Second styled face of a double-sided toy car, holding battery and power switch. Depth z is measured down from the axles, y aft from the centre.

- Rim meets a gear cover at z 7.3. Gear hoods reach z 14.7 at |x| > 15.5.
- It is clamped by 2.3 mm screws at (±14.5, −44.5) and (±13, 52) to a deck 5.8 mm above the axles, through 8 mm holes in the cover.
- Pack 25 × 32 × 8 mm with a 1.5 mm foam pad, and its plug pair, 14 × 5.9 × 4.5 mm, beside it. The pack comes out for every charge.
- A door closes flush at z 23.5, hooked at its front, with one M2.5 screw at y 42.8.
- Switch 12.7 × 6.6 × 6.4 mm at y 50.4, terminal side at z 8.5, where ribs of the cover hold it down; its 3.9 mm knob travels 2.2 mm across.
- Two 1.1 mm wires must stay put while the shell is fitted.
- A glazing part has 2.2 mm holes at (0, −53.5) and (0, −21.5).
- Nothing below z 30. Falls of 0.85 m. 200,000 a year.

One ABS moulding carries the styled skin, the bay and the switch pocket, which saves a separate battery box. The skin is 1.5 mm thick and reaches about z 26.

The bay is 26.4 × 44 mm and fits between the gear hoods. The pack gets 34 mm of that length. Its diagonal is √(32² + 8²) = 33 mm, so it tilts out by hand, and the rest holds the plugs. The door's screw is used at every charge, so it runs in a brass insert in a 7 mm boss, not in plastic. Two slots take the door's hooks.

Four 7.4 mm tubes reach up to the deck. The screw heads sink into them and clamp solid plastic. A rib with two slots pinches the 1.1 mm wires during assembly. The slots are 0.8 mm wide at the floor and 1.03 mm at the mouth, so a wire on the floor is squeezed by 0.24 mm. Slots 1.0 mm wide at the floor would squeeze it by only 0.04 mm, less than its own tolerance. Two pegs are heat staked through the glazing. Webs tie the switch pocket to the rear tubes and to the door's boss.

The model, in CadQuery:

```python
"""Lower shell. Drawn as it lies in the car, with the battery bay, the switch's pocket and four screw tubes inside. z points up from the axles, so the brief's depths are negative here; the skin is drawn face up and then turned over."""

import math
import cadquery as cq

WALL = 1.5
RIB = 1.3
DRAFT = 1.0
RIB_DRAFT = 0.6
PLAY, LEAD_IN = 0.2, 0.3
CLEAR_D = 2.6
HEAD_ROOM_D = 5.0
TUBE_D = 7.4  # round a sunk screw head
TYRE_R = 35
WHEELBASE = 80
PRESS = 0.99  # a pressed bore's share of the plain diameter; the insert's knurls stand 0.2 over that
BAND = [(14.6, -62.2), (31, -54.4), (31, 54), (22, 60)]
BAND_H = 7.3
DECK_Z = BAND_H - WALL
HOOD_WALL = 1.2
SHELL_SCREWS = [(sx * x, y) for x, y in ((14.5, -44.5), (13, 52)) for sx in (1, -1)]
SHELL_STEP = 0.7  # the rim lies this far inside BAND, the gear cover's outline at the axles
SIDE_X, BLEND = 31, 2.5
CABIN_LEAN, CABIN_FOOT = 33, 12
PEG_D, STAKE_D, STAKE_H = 2.0, 3.4, 0.7
LOWER_BODY = [(-64, 15.2, (13, 15.0), (26, 14.0), 11.4), (-55, 17.6, (14, 17.2), (26.5, 16.6), 13.6), (-45, 19.3, (16, 18.3), (27, 18.2), 15.4),
              (-32, 20.3, (17, 19.0), (27, 19.6), 16.7), (-17, 20.6, (18, 19.6), (27, 20.4), 17.2), (-2, 20.8, (18, 20.2), (26.5, 20.8), 17.0),
              (14, 21.0, (18, 20.6), (26, 20.8), 16.6), (30, 21.0, (18, 20.6), (26, 20.6), 16.4), (46, 20.6, (18, 20.2), (26, 20.0), 16.0),
              (62, 19.6, (18, 19.2), (26, 18.8), 15.4)]
LOWER_CABIN = [(-54, (6.0, 16.0), (3.6, 16.4), 16.5), (-44, (8.0, 20.8), (5.0, 21.9), 22.2), (-34, (11.0, 21.5), (6.5, 24.5), 25.0),
               (-24, (13.6, 21.7), (7.6, 25.5), 26.1), (-14, (15.4, 21.4), (8.6, 24.8), 25.2), (-4, (15.6, 20.0), (9.0, 22.0), 22.2)]
LOWER_DECK, LOWER_DECK_Z = [(12, -11), (17.5, -6.5), (17.5, 46), (15, 53)], 23.5
LOWER_NOSE = ((-61.5, BAND_H), (-59.4, 16))
LOWER_TAIL = ((52.5, 23.5), (59, 16))
LOWER_SCREEN = [(0, -43), (6.8, -42.6), (11.6, -28), (14.2, -15), (9.6, -18.5), (7.4, -25), (0, -25.5)]
LOWER_LAMP_X, LOWER_LAMP_Z = 12.3, 14.6
LAMP_FRAME_X, LAMP_FRAME_Y, LAMP_FRAME_H = 19, -55.6, 0.5  # raised cheeks and a chin round the lamp
LOWER_STAKES = [(0, -53.5, 14.0), (0, -21.5, 22.4)]
DOOR_T, DOOR_LAP, DOOR_NECK, TAB_W, TAB_REACH, CUP_DEPTH, CUP_AT = 1.4, 1.2, 2.4, 5, 2.6, 2.0, 4.8
NAIL_NOTCH, NAIL_NOTCH_X = (8, 1.5, 2.2), 4.6  # beside the screw's cup: wide, past the door's edge, deep
DOOR_SCREW_D = 2.5
DOOR_SCREW_THREAD = 3.5
RETAINER = (1.9, 4.5, 0.5)  # bore, outside, thickness: the thread is wound through it once, and it then keeps the screw on the door by its neck
INSERT_D, INSERT_L, INSERT_BOSS_D = 3.5, 4, 7  # brass, set from inside against a shoulder
INSERT_Z = CUP_DEPTH + HOOD_WALL + RETAINER[2] + DOOR_SCREW_THREAD  # the undone thread has room between the retainer and the insert
CAR_BAY, CAR_BAY_Y, PACK_ROOM = (26.4, 44, 10.4), 16, 34  # the room is longer than the pack's diagonal, so it tilts out
CAR_BAY_AT, PLUG_ROOM_Y = (0, CAR_BAY_Y, -LOWER_DECK_Z), CAR_BAY_Y - CAR_BAY[1] / 2 + PACK_ROOM
SWITCH = (12.7, 6.6, 6.4)
KNOB = 3.9
SWITCH_TRAVEL = 2.2
SWITCH_Y, SWITCH_Z = 50.4, -8.5
SOCKET = (5.9, 4.5, 6)
LEAD_GRIP_Y, LEAD_GRIP_X, LEAD_GRIP_SLOT = 37, (-1, -3.8), (0.8, 2.2)  # two slots in a rib, to pinch the battery lead before the shell goes on; their width is that at the floor
TURN_OVER = ((0, 0, 0), (0, 1, 0), 180)


def both_sides(half):
    """A closed outline from its half at x >= 0."""
    return [*half, *((-x, *rest) for x, *rest in reversed(half) if x)]


def rectangle(x0, x1, y0, y1):
    (x0, x1), (y0, y1) = sorted((x0, x1)), sorted((y0, y1))
    return [(x0, y0), (x1, y0), (x1, y1), (x0, y1)]


def inset(points, by):
    """An anticlockwise outline with its edges moved inward: by one distance, or by one for each edge."""
    count, moved = len(points), []
    by = by if isinstance(by, list) else [by] * count
    for k, (x, y) in enumerate(points):
        (x0, y0), (x1, y1) = points[k - 1], points[(k + 1) % count]
        a = cq.Vector(y0 - y, x - x0, 0).normalized()
        b = cq.Vector(y - y1, x1 - x, 0).normalized()
        turn = a.cross(b).z
        if abs(turn) < 1e-6:
            dx, dy = a.x * by[k], a.y * by[k]
        else:
            dx, dy = (by[k - 1] * b.y - by[k] * a.y) / turn, (by[k] * a.x - by[k - 1] * b.x) / turn
        moved.append((x + dx, y + dy))
    return moved


def lean(height, draft=DRAFT):
    return abs(height) * math.tan(math.radians(draft))


def prism(points, z0, z1, draft=DRAFT):
    """An outline at z0, drawn to z1 and narrowing on the way."""
    foot = [cq.Vector(x, y, z0) for x, y in points]
    top = [cq.Vector(x, y, z1) for x, y in inset(points, lean(z1 - z0, draft))]
    sides = [[foot[k - 1], foot[k], top[k], top[k - 1]] for k in range(len(points))]
    faces = [cq.Face.makeFromWires(cq.Wire.makePolygon(loop, close=True)) for loop in (foot, top, *sides)]
    return cq.Workplane(obj=cq.Solid.makeSolid(cq.Shell.makeShell(faces)))


def block(x0, x1, y0, y1, z0, z1, draft=RIB_DRAFT):
    return prism(rectangle(x0, x1, y0, y1), z0, z1, draft)


def posts(places, d, z0, z1, draft=RIB_DRAFT):
    """Round bosses or holes, d across at z1 and wider toward z0."""
    height, base, way = abs(z1 - z0), cq.Vector(0, 0, z0), cq.Vector(0, 0, z1 - z0)
    if draft:
        pin = cq.Solid.makeCone(d / 2 + lean(height, draft), d / 2, height, base, way)
    else:
        pin = cq.Solid.makeCylinder(d / 2, height, base, way)
    return cq.Workplane(obj=cq.Compound.makeCompound([pin.moved(cq.Location(cq.Vector(x, y, 0))) for x, y in places]))


def beyond(line, depth=0):
    """All that lies to the left of the way from the first to the second of two points (y, z), moved back by depth."""
    (y0, z0), (y1, z1) = line
    plane = cq.Plane(origin=(0, y0, z0), xDir=(1, 0, 0), normal=(0, z0 - z1, y1 - y0))
    return cq.Workplane(plane).workplane(offset=-depth).rect(200, 200).extrude(50)


def blended(points, corners):
    """A closed wire through points, with the corners named by their numbers blended."""
    count, edges, ends = len(points), [], []

    def reach(here, other):
        return here + (other - here).normalized() * min(BLEND, 0.4 * (other - here).Length)

    for k, here in enumerate(points):
        ends.append((reach(here, points[k - 1]), reach(here, points[(k + 1) % count])) if k in corners else (here, here))
    for k, here in enumerate(points):
        if k in corners:
            edges.append(cq.Edge.makeBezier([ends[k][0], here, ends[k][1]]))
        edges.append(cq.Edge.makeLine(ends[k][1], ends[(k + 1) % count][0]))
    return cq.Wire.assembleEdges(edges)


def hull(sections, depth, soft):
    """A smooth loft along y through half sections that run from the foot to the middle, lowered by depth; soft: the corners that are blended."""
    wires = []
    for y, half in sections:
        outline = both_sides(half)
        last = len(outline) - 1
        wires.append(blended([cq.Vector(x, y, z) for x, z in inset(outline, [depth] * last + [0])], [*soft, *(last - k for k in soft)]))
    return cq.Workplane(obj=cq.Solid.makeLoft(wires))


def wings(rows, depth):
    return hull([(y, [(SIDE_X + 9, 0), (SIDE_X + 2, side - (crest[1] - side) * 2 / (SIDE_X - crest[0])), crest, valley, (0, middle)]) for y, middle, valley, crest, side in rows], depth, soft=(2, 3))


def cabin(rows, depth):
    foot = lambda sill: (sill[0] + lean(sill[1] - CABIN_FOOT, CABIN_LEAN), CABIN_FOOT)
    return hull([(y, [foot(sill), sill, edge, (0, middle)]) for y, sill, edge, middle in rows], depth, soft=(2, 3))


def shell_plan(depth):
    """A room reaches 1 past the rim."""
    past = 1 if depth else 0
    return prism(inset(both_sides(BAND), SHELL_STEP + depth - lean(past)), BAND_H - past, TYRE_R)


def lower_skin(depth=0.0):
    """All that lies deeper than this under the styled face, drawn with that face up."""
    deck_top = inset(both_sides(LOWER_DECK), lean(depth, 25))
    return (
        wings(LOWER_BODY, depth)
        .union(cabin(LOWER_CABIN, depth))
        .union(prism(deck_top, LOWER_DECK_Z - depth, LOWER_DECK_Z - depth - 6.5, draft=-40))
        .intersect(shell_plan(depth))
        .cut(beyond(LOWER_NOSE, depth + 0.1))
        .cut(beyond(LOWER_TAIL, depth + 0.1))
    )


def upright(outline, z0=BAND_H + 3):
    """A window as seen along the mould's pull."""
    return prism(outline, z0, TYRE_R, 0)


def lower_lamp():
    """A notch in the rim of the nose."""
    return block(-LOWER_LAMP_X, LOWER_LAMP_X, BAND[0][1] - 1, BAND[0][1] + 6, BAND_H - 1, LOWER_LAMP_Z, 2)


def pegs(stakes):
    """Pegs through the glazing, with the heads that the hot tool forms."""
    peg = posts([(0, 0)], PEG_D, 2.9, 0, draft=0).union(posts([(0, 0)], STAKE_D, 0, -STAKE_H, draft=0)).val()
    return cq.Workplane(obj=cq.Compound.makeCompound([peg.moved(cq.Location(cq.Vector(*at))) for at in stakes]))


def bay_cores(size):
    """What is formed from inside a battery bay's housing: two slots for the door's tabs, and the insert's seat."""
    width, length, depth = size
    screw = [(0, length / 2 + CUP_AT)]
    r, mouth = INSERT_D * PRESS / 2, INSERT_Z + INSERT_L
    cores = (
        posts(screw, 2 * r, INSERT_Z, mouth, draft=0)
        .union(posts(screw, 2 * r, mouth, mouth - LEAD_IN, draft=45))
        .union(posts(screw, 2 * (r + LEAD_IN), mouth, depth + 3, draft=0))
    )
    for x in (width / 4, -width / 4):
        cores = cores.union(block(x - TAB_W / 2 - PLAY, x + TAB_W / 2 + PLAY, -length / 2 - TAB_REACH - 0.6, 0.4 - length / 2, DOOR_T, depth + 3, -DRAFT))
    return cores


def bay_parts(size):
    """The walls of a battery bay and what is hollowed out of them, with the outside at z = 0: a rebate for the door, a notch for a nail, a boss for the screw."""
    width, length, depth = size
    x, y, screw = width / 2, length / 2, [(0, length / 2 + CUP_AT)]
    notch, notch_depth = rectangle(NAIL_NOTCH_X, NAIL_NOTCH_X + NAIL_NOTCH[0], y - 1, y + DOOR_LAP + NAIL_NOTCH[1]), NAIL_NOTCH[2]
    walls = (
        block(-x - DOOR_LAP - RIB, x + DOOR_LAP + RIB, -y - DOOR_LAP - RIB, y + DOOR_LAP + RIB, WALL / 2, DOOR_T + RIB)
        .union(prism(inset(rectangle(-x, x, -y, y), -RIB - lean(depth)), WALL / 2, depth + RIB))
        .union(posts(screw, TUBE_D + 2 * RIB + PLAY, WALL / 2, CUP_DEPTH + 2 * HOOD_WALL))
        .union(posts(screw, INSERT_BOSS_D, WALL / 2, INSERT_Z + INSERT_L))
        .union(block(-INSERT_BOSS_D / 3, INSERT_BOSS_D / 3, y, screw[0][1], WALL / 2, INSERT_Z + INSERT_L))
        .union(prism(inset(notch, -RIB), WALL / 2, notch_depth + RIB))
    )
    room = (
        block(-x - DOOR_LAP, x + DOOR_LAP, -y - DOOR_LAP, y + DOOR_LAP, DOOR_T, -1, draft=-DRAFT)
        .union(block(-DOOR_NECK - PLAY, DOOR_NECK + PLAY, y, screw[0][1], DOOR_T, -1, draft=-DRAFT))
        .union(block(-x, x, -y, y, depth, 0, draft=-DRAFT))
        .union(posts(screw, TUBE_D + 2 * PLAY, -1, CUP_DEPTH + HOOD_WALL, draft=2))
        .union(posts(screw, DOOR_SCREW_D + 2 * PLAY, 0, INSERT_Z, draft=3))
        .union(posts(screw, RETAINER[1] + 2 * PLAY, 0, CUP_DEPTH + HOOD_WALL + RETAINER[2] + 0.1))
        .union(prism(notch, notch_depth, -1, draft=-DRAFT))
    )
    return walls, room


def knob_slot(y, z0, z1):
    return block(-(KNOB + SWITCH_TRAVEL) / 2 - PLAY, (KNOB + SWITCH_TRAVEL) / 2 + PLAY, y - KNOB / 2 - PLAY, y + KNOB / 2 + PLAY, z0, z1)


outer, room, middle = lower_skin(), lower_skin(WALL), lower_skin(WALL / 2)
walls, bay = bay_parts(CAR_BAY)
fore, floor, crest = CAR_BAY_Y - CAR_BAY[1] / 2, CAR_BAY[2] - LOWER_DECK_Z, DOOR_T + 2 - LOWER_DECK_Z
lamp_frame = lower_skin(-LAMP_FRAME_H).intersect(block(-LAMP_FRAME_X, LAMP_FRAME_X, -WHEELBASE, LAMP_FRAME_Y, BAND_H, TYRE_R, 3))
skin = (
    outer.union(lamp_frame)
    .cut(room)
    .cut(upright(both_sides(LOWER_SCREEN)))
    .cut(lower_lamp())
    .union(pegs(LOWER_STAKES))
)

x, y = SWITCH[0] / 2 + 0.1, SWITCH[1] / 2 + 0.1
tubes = posts(SHELL_SCREWS, TUBE_D, -TYRE_R, DECK_Z).union(
    block(-x - RIB, x + RIB, SWITCH_Y - y - RIB, SWITCH_Y + y + RIB, SWITCH_Z - 1.5, -TYRE_R, draft=-RIB_DRAFT)
)
boss_y, (tube_x, tube_y) = fore + CAR_BAY[1] + CUP_AT, SHELL_SCREWS[2]  # webs tie the pocket to the door's boss and to the two tubes beside it
tubes = tubes.union(block(-INSERT_BOSS_D / 3, INSERT_BOSS_D / 3, boss_y, SWITCH_Y - y, floor - 0.5, -TYRE_R, draft=-RIB_DRAFT))
for s in (1, -1):
    tubes = tubes.union(block(s * x, s * tube_x, tube_y - RIB, tube_y + RIB, SWITCH_Z - 2, -TYRE_R, draft=-RIB_DRAFT))
tubes = (
    tubes.cut(block(-x, x, SWITCH_Y - y, SWITCH_Y + y, SWITCH_Z - SWITCH[2], SWITCH_Z, -RIB_DRAFT))
    .cut(block(1 - x, x - 1, SWITCH_Y - y + 0.1, SWITCH_Y + y - 0.1, SWITCH_Z - SWITCH[2], -TYRE_R))
    .intersect(middle.rotate(*TURN_OVER).union(block(-SIDE_X, SIDE_X, -WHEELBASE, WHEELBASE, -BAND_H, BAND_H, draft=0)))
)

shell = (
    skin.rotate(*TURN_OVER)
    .union(tubes)
    .union(walls.translate(CAR_BAY_AT))
    .cut(bay.translate(CAR_BAY_AT))
    .cut(bay_cores(CAR_BAY).translate(CAR_BAY_AT))
    .union(block(-6.5, 6.5, PLUG_ROOM_Y, PLUG_ROOM_Y + RIB, floor, crest))  # ribs that locate the pack and its plug
    .union(block(-1, 1, PLUG_ROOM_Y + RIB + SOCKET[0], fore + CAR_BAY[1] + 0.6, floor, crest))
    .cut(block(-12, -12 + SOCKET[1] + 0.5, PLUG_ROOM_Y + RIB - 0.25, PLUG_ROOM_Y + RIB + SOCKET[0] + 0.25, floor, floor + RIB, 0))  # the lead's socket passes here
)
(width, deep), top = LEAD_GRIP_SLOT, -BAND_H - 0.1
shell = shell.union(block(LEAD_GRIP_X[1] - 2.2, LEAD_GRIP_X[0] + 2.2, LEAD_GRIP_Y - RIB / 2, LEAD_GRIP_Y + RIB / 2, floor + RIB, top))
for at in LEAD_GRIP_X:
    shell = shell.cut(block(at - width / 2, at + width / 2, LEAD_GRIP_Y - RIB, LEAD_GRIP_Y + RIB, top - deep, top, -3))
shell = (
    shell.cut(posts(SHELL_SCREWS, HEAD_ROOM_D - 0.2, -TYRE_R, DECK_Z - WALL))
    .cut(posts(SHELL_SCREWS, CLEAR_D, 0, DECK_Z, 0))
    .cut(knob_slot(SWITCH_Y, -LOWER_DECK_Z, WALL + 1.5 - LOWER_DECK_Z))
)

result = shell
```
